Background: the operator holds a vertical screwdriver by this handle all shift, and pulls it down onto each screw.

Requirements, with z = 0 at the handle's lower end:
- It goes over an aluminium tube of 25.97 mm, by hand.
- Below, it rests on a 30 mm flange at z = 0, whose edge has a 0.3 mm chamfer.
- Above, a fixed collar 35 mm across begins at z = 92. A 2 mm pin stands 3 mm down from the collar, 15 mm off the axis, to stop the handle from turning.
- A switch lever hangs from the collar along one side. When pressed, its tip comes to 17.0 mm from the axis, at z = 53.5.
- The hand pulls down with up to 150 N.
- It must feel warm, resist sweat and grease, and give hold without sharp edges.
- The temperature may change by 30 K.
- Batch: 200 a year. There is no budget for a mould.

Without a mould, the handle has to be a round shape that a lathe can cut. Acetal bar turns cleanly, doesn't take up grease and feels warmer than metal.

The bore is 26.1 mm, which slides over the tube with 0.13 mm of play. The outside swells to 34.5 mm in the middle and at both ends, with 30 mm necks between. The lower flare stops the hand from slipping off as it pulls. The wall at the necks is 1.95 mm and has the tube behind it. At the lever's tip the handle's radius is 16.8 mm, so the pressed lever clears it by 0.2 mm.

A square outside corner at the top would be a sharp edge, which the brief doesn't allow. It has a 0.5 mm chamfer, like the lower one.

The length is 91.7 mm, which leaves 0.3 mm under the collar. Over 30 K acetal grows about 0.24 mm more than the aluminium, so the handle doesn't jam.

A 2.1 mm hole, 3.5 mm deep in the top face, takes the pin. It leaves the thinnest wall: 0.9 mm toward the bore, and 0.4 mm at the bore's chamfer, with the tube behind it. The 150 N rests on the lower flange at about 1.5 MPa.

The model, in CadQuery:

```python
"""Grip."""

import cadquery as cq

KEY_X = -15
KEY_L = 6
KEY_HOLE = 2.1
GRIP_L = 91.7
GRIP_D = 34.5
GRIP_NECK_D = 30
GRIP_BORE = 26.1
GRIP_LEVELS = (3.5, 12.5, 46, 81.5, 89)  # flare, neck, belly, neck, flare

KEY_DEEP = KEY_L / 2 + 0.5
GRIP = [(GRIP_D - 1, 0), (GRIP_D, 0.5), *zip((GRIP_D, GRIP_NECK_D, GRIP_D, GRIP_NECK_D, GRIP_D), GRIP_LEVELS), (GRIP_D, GRIP_L - 0.5), (GRIP_D - 1, GRIP_L)]
GRIP_INSIDE = [(GRIP_BORE + 1, 0), (GRIP_BORE, 0.5), (GRIP_BORE, GRIP_L - 0.5), (GRIP_BORE + 1, GRIP_L)]

grip = (
    cq.Workplane("XZ")
    .polyline([(d / 2, z) for d, z in GRIP + GRIP_INSIDE[::-1]])
    .close()
    .revolve(360, (0, 0), (0, 1))
)
key_hole = cq.Workplane("XY", origin=(KEY_X, 0, GRIP_L)).circle(KEY_HOLE / 2).extrude(-KEY_DEEP)

result = grip.cut(key_hole)
```
